We need 240 a year of a web that ties a drone's firewall to the next frame. Two webs stand upright, 56 mm to each side of the middle, and share 120 N of engine thrust and 8 N m of torque, with vibration.

Measure x from the firewall's front face and z from the ground. The next frame's rear face is at x = 55.35. Both walls are 4 mm thick. Each has two slots for every web, 4.3 mm wide and 30.3 mm high, centred on z = 345 and z = 460.

The pod leaves room from z = 302 to z = 512. The carburettor draws its air from this space, so air should pass through the web. Engine nuts reach out to 43.5 mm from the middle and must stay clear. So must the throttle servo's mount, which reaches out to 52 mm on the right side.

A thrust of 60 N a web is small. What matters is height, because the pair has to stop the firewall from rocking. The web is therefore 180 mm high, from z = 310 to 490, and fills the 55.35 mm between the walls.

It is laser-cut from 4 mm birch plywood, the thickness that fits the slots with 0.15 mm of glue on each side. Two 30 mm tabs at each end pass 4 mm into the walls and finish flush with their far faces. They locate the web as well as hold it, so the two walls come out parallel without a jig.

Three 32 mm holes, 55 mm apart, let air cross to the carburettor and save weight. They leave 11.7 mm of wood towards each wall and 23 mm between holes. The inner face is 54 mm from the middle, 10.5 mm clear of the engine nuts and 2 mm clear of the throttle servo's mount.

The part in FreeCAD (millimetres):

```python
"""Engine bearer. Two of them tie the firewall to the next frame, here called the rear frame.
Drawn at y = 0, with x forward and z up from the ground; the firewall's front face is at x = -427.35."""

import FreeCAD as App
import Part
from FreeCAD import Vector

CAP_SKIN = 1.5
BOND = 0.15
FRAME_PLY = 4
FIREWALL_X = -433
REAR_FRAME_X = -372
BEARER_ZS = (310, 490)
BEARER_TAB = 30
BEARER_TAB_ZS = (345, 460)


def steps(first, last, pitch):
    count = max(round(abs(last - first) / pitch), 1)
    return [first + (last - first) * k / count for k in range(count + 1)]


FIREWALL_PLATE_X = FIREWALL_X + CAP_SKIN + BOND
FIREWALL_FACE_X = FIREWALL_PLATE_X + FRAME_PLY

x0, x1, (low, high) = FIREWALL_FACE_X, REAR_FRAME_X, BEARER_ZS
y0 = -FRAME_PLY / 2

plate = Part.makeBox(x1 - x0, FRAME_PLY, high - low, Vector(x0, y0, low))
tabs = [
    Part.makeBox(x1 - x0 + 2 * FRAME_PLY, FRAME_PLY, BEARER_TAB,
                 Vector(x0 - FRAME_PLY, y0, z - BEARER_TAB / 2))
    for z in BEARER_TAB_ZS
]
holes = [
    Part.makeCylinder(32 / 2, FRAME_PLY, Vector((x0 + x1) / 2, y0, z), Vector(0, 1, 0))
    for z in steps(low + 35, high - 35, 55)
]
bearer = plate.multiFuse(tabs).removeSplitter().cut(holes)

result = bearer
Part.show(result)
```
